Seven of a panelboard's breaker rows take their current from a bar directly behind them. Design the piece that passes it to the left and right breaker of such a row. Distances are in mm from the middle of the row; heights are from the breakers' seat.

- It carries up to 100 A.
- A copper post, 11 in diameter, supports it at the middle, 4 below the seat. A 10-32 screw with an 11 washer goes through both into the bar, which is tapped for it.
- The tab of a bolt-on breaker lies level with the seat. Its 10-32 screw sits 11 out, on either side.
- The jaw of a plug-on breaker comes from the front and grips the edges of a tail 8 wide and 4 thick, between 17.5 and 27 out, on either side.
- Moulded cradles lie 27 to 30 out, 4 below the seat, with cheeks 8.3 apart. They stop it from turning.
- The opening round it is 62 long and 15.3 wide.
- Needed: 28,000 a year.

The post's head is 4 mm below the seat and the tails must be 4 mm thick, so a flat piece of 4 mm copper meets every height without a bend. A progressive die makes it, at 28,000 a year, and tin protects the contact faces.

It is 60 mm long, so both tails reach across their cradles. With the cheeks 8.3 mm apart, an 8 mm tail has 0.15 mm of play on each side, and tightening a screw can't swing it round.

The middle is a pad, 12.7 mm wide. It has a 5.4 mm hole for the post's screw and two tapped holes, 22 mm apart, for bolt-on breakers. The copper gives those five turns of thread. The pad stops 16.25 mm out, clear of the jaws.

Lead-ins at 30 degrees, 0.7 mm wide, are milled on the tails' front edges to guide the jaws. They leave 31 mm2, which carries 100 / 31 = 3.2 A/mm2 if one breaker takes the whole current. The temperature there is to be tested.

The part in CadQuery (millimetres):

```python
"""Centre connector."""

import math
import cadquery as cq

UNF_10 = (4.83, 0.794)
CLEAR_10 = 5.4
LINK_T, PAD_W, PAD_L, PAD_HOLE_X = 4, 12.7, 32.5, 11
NECK_W, TAIL_X = 8, 30
LEAD_X, LEAD_W, LEAD_ANGLE, LEAD_R = 17.5, 0.7, 30, 0.9  # lead-in for a jaw on the tails' shaved edges: start, width, angle, run-out


def pair(x, y):
    return [(-x, y), (x, y)]


def lead_ins():
    """The four lead-ins. They run out past the tail's end."""
    y = NECK_W / 2 - LEAD_W + LEAD_R
    depth = (LEAD_W + LEAD_R) / 2 / math.tan(math.radians(LEAD_ANGLE))
    floor_r = (LEAD_R - LEAD_W) / 2
    start = cq.Solid.makeCone(LEAD_R, floor_r, depth, cq.Vector(LEAD_X, y, 0), cq.Vector(0, 0, -1))
    return (
        cq.Workplane("YZ", origin=(LEAD_X, 0, 0))
        .polyline([(y - LEAD_R, 0), (y + LEAD_R, 0), (y + floor_r, -depth), (y - floor_r, -depth)])
        .close()
        .extrude(TAIL_X - LEAD_X + LEAD_R)
        .union(cq.Workplane(obj=start))
        .mirror("XZ", union=True)
        .mirror("YZ", union=True)
    )


# Flat pad with a tail at each end, whose edges the jaw of a plug-on breaker straddles
tails = cq.Workplane("XY").box(2 * TAIL_X, NECK_W, LINK_T).translate((0, 0, -LINK_T / 2))
pad = (
    cq.Workplane("XY")
    .box(PAD_L, PAD_W, LINK_T)
    .edges("|Z")
    .fillet(LINK_T / 2)
    .translate((0, 0, -LINK_T / 2))
)
link = (
    tails.union(pad)
    .copyWorkplane(cq.Workplane("XY"))
    .pushPoints(pair(PAD_HOLE_X, 0))
    .hole(UNF_10[0])  # for the screws of bolt-on breakers
    .copyWorkplane(cq.Workplane("XY"))
    .hole(CLEAR_10)
    .cut(lead_ins())
)

result = link
```
